A palm-sized ornamental insect stands on six thin legs that can be re-posed by hand. This is its left front one.

Datum: the mouth of the leg's hole in the insect's flank, 46.6 mm above the table.

- The hole runs level and square into the flank. It is 0.5 mm wide and 7 mm deep, in rubber of 60 Shore A that grips what is pushed in.
- The foot meets the table about 18 mm ahead of the datum and 10 mm out from the flank.
- The next leg's hole is 16.5 mm behind.
- Stay within 34 mm of the flank and 27 mm ahead of the datum.
- The foot carries up to 0.05 N. The leg must not come out at 5 N.
- Jaws push it in along the hole and need 4 mm to grip outside the flank.
- It must not scratch a lacquered shelf. Dry rooms.
- 300 a year.

One piece of 0.8 mm galvanised steel wire does the whole job, bent from a list and snipped, so it needs no tooling of its own. It stretches the 0.5 mm hole by 60%, and the rubber then holds an estimated 9 N, to be tested.

The foot stands 20.5 mm from the hole in plan: 0.05 N x 20.5 mm = 1.0 N mm, or 20 MPa in the wire, far below yield.

From the flank the wire runs straight for 9.5 mm, more than the jaws need. It turns down through 84° at a 3 mm radius. The shin is bowed gently, at radii of 70 and 60 mm, and brings the foot back toward the flank. The foot is an open hook of 2.4 mm radius, so that a round bend touches the shelf and the snipped end stays about 4 mm above it. Both ends lose 0.15 mm of burr, which also helps the buried one to find its hole.

The part in CadQuery (millimetres):

```python
"""Left front leg.

The origin is the mouth of its hole: x points out of the flank, y to the tail and z up. The leg is drawn hanging
straight down. On the insect it is turned by its "set", -19 degrees about x, which swings the foot forward and up
to the table.
"""

import math
import cadquery as cq

WIRE_D = 0.8
WIRE_BURR = 0.15  # taken off the snipped ends, so that they don't scratch and the buried one finds its seat
LEG_SEAT = 7  # buried length
WIRE_HEADING, WIRE_TOWARD = (1, 0, 0), (0, 0, -1)

# straight, turn, angle, radius
wire = dict(tip=1, bends=[
    (LEG_SEAT + 9.5, 0, 84, 3), (6.5, 0, 9, 70), (1.5, -10, 18, 60),  # knee, bowed shin
    (6, -155, 95, 3), (0, -15, 180, 2.4)])  # open hook

start = cq.Vector(-LEG_SEAT, 0, 0)
at, heading, toward = start, cq.Vector(WIRE_HEADING), cq.Vector(WIRE_TOWARD)


def turned(u, v, angle):
    """The unit vector u, turned by an angle in degrees towards v, which is square to it."""
    a = math.radians(angle)
    return u * math.cos(a) + v * math.sin(a)


edges = []
for straight, turn, angle, radius in wire["bends"]:
    if straight:
        end = at + heading * straight
        edges.append(cq.Edge.makeLine(at, end))
        at = end
    toward = turned(toward, heading.cross(toward), turn)
    pivot = at + toward * radius
    middle, end = (pivot - turned(toward, heading * -1, a) * radius for a in (angle / 2, angle))
    edges.append(cq.Edge.makeThreePointArc(at, middle, end))
    at = end
    heading, toward = turned(heading, toward, angle), turned(toward, heading * -1, angle)
edges.append(cq.Edge.makeLine(at, at + heading * wire["tip"]))

result = (
    cq.Workplane("YZ", origin=start.toTuple())
    .circle(WIRE_D / 2)
    .sweep(cq.Wire.assembleEdges(edges))
    .faces("%PLANE")
    .edges()
    .chamfer(WIRE_BURR)
)
```
